A 14 mm steel wire rope is led round corners by wheels that start, stop and reverse with it all day, at up to 5 m/s and 14 m/s². Design the wheel's body; 24 are needed a year.

- The rope's centre line runs 165 mm from the axle.
- The hub is a knurled steel ring of 100 mm with a flange of 108 x 4 mm at one face, pressed in and flush on both sides; it is 42 mm long.
- The wheel turns in a gap 60 mm wide. Rope keepers stand no nearer than 183 mm to the axle.
- The rope pulls with up to 14.7 kN and may wrap nearly half way round, so the hub sees up to 29.4 kN.
- The rope arrives up to a few degrees out of line, and must stay in when it goes slack.

Every start has to spin the wheel up, so it should be light. In cast polyamide it weighs about 4 kg; the same shape in steel would weigh 27.5 kg. The load allows it: 29.4 kN on 100 x 38 mm of hub seat is 7.7 MPa.

The body is 358 mm across and 42 mm thick. Its groove has an 8 mm radius, a little wider than the rope, and is 21 mm deep, one and a half ropes, so that slack rope stays in. The flanks open by 15° each for a rope that arrives askew, and leave 9 mm of rim on both sides.

The bore is 99.9 mm, so the hub's knurl bites when it is pressed into the warmed wheel, and a recess takes the flange. For 24 a year I mill it from plate; a mould would not pay.

The part in OpenSCAD (millimetres):

```openscad
// Sheave.

$fn = 360;
eps = 0.01;

ROPE_D = 14;
GROOVE_R = 8;
SHEAVE_D = 358;
SHEAVE_T = 42;
SHEAVE_R = 165;  // to the middle of the rope
FLANK = 15;  // degrees
HUB_D = 100;
HUB_FLANGE = [108, 4];  // a knurled steel hub spreads the bearing's load in the polyamide
SHEAVE_BORE = HUB_D - 0.1;

SHEAVE_ARC = SHEAVE_R + GROOVE_R - ROPE_D / 2;
HUB_SHOULDER = SHEAVE_T / 2 - HUB_FLANGE[1];

function polar(r, angle) = [r * cos(angle), r * sin(angle)];

module groove() {
    foot = [SHEAVE_ARC, 0] + polar(GROOVE_R, 90 + FLANK);
    lip = foot + polar(20, FLANK);
    polygon(concat(
        [for (a = [0:30]) [SHEAVE_ARC, 0] + polar(GROOVE_R, 90 + FLANK + a * (180 - 2 * FLANK) / 30)],
        [[lip.x, -lip.y], lip]
    ));
}

module hub_seat() {
    top = SHEAVE_T / 2;
    seat = SHEAVE_BORE / 2;
    recess = HUB_FLANGE[0] / 2 + 0.5;
    polygon([
        [-eps, -top - eps],
        [seat, -top - eps],
        [seat, HUB_SHOULDER - 1],
        [seat + 1, HUB_SHOULDER],
        [recess, HUB_SHOULDER],
        [recess, top + eps],
        [-eps, top + eps]
    ]);
}

rotate_extrude()
    difference() {
        translate([0, -SHEAVE_T / 2])
            square([SHEAVE_D / 2, SHEAVE_T]);
        groove();
        hub_seat();
    }
```
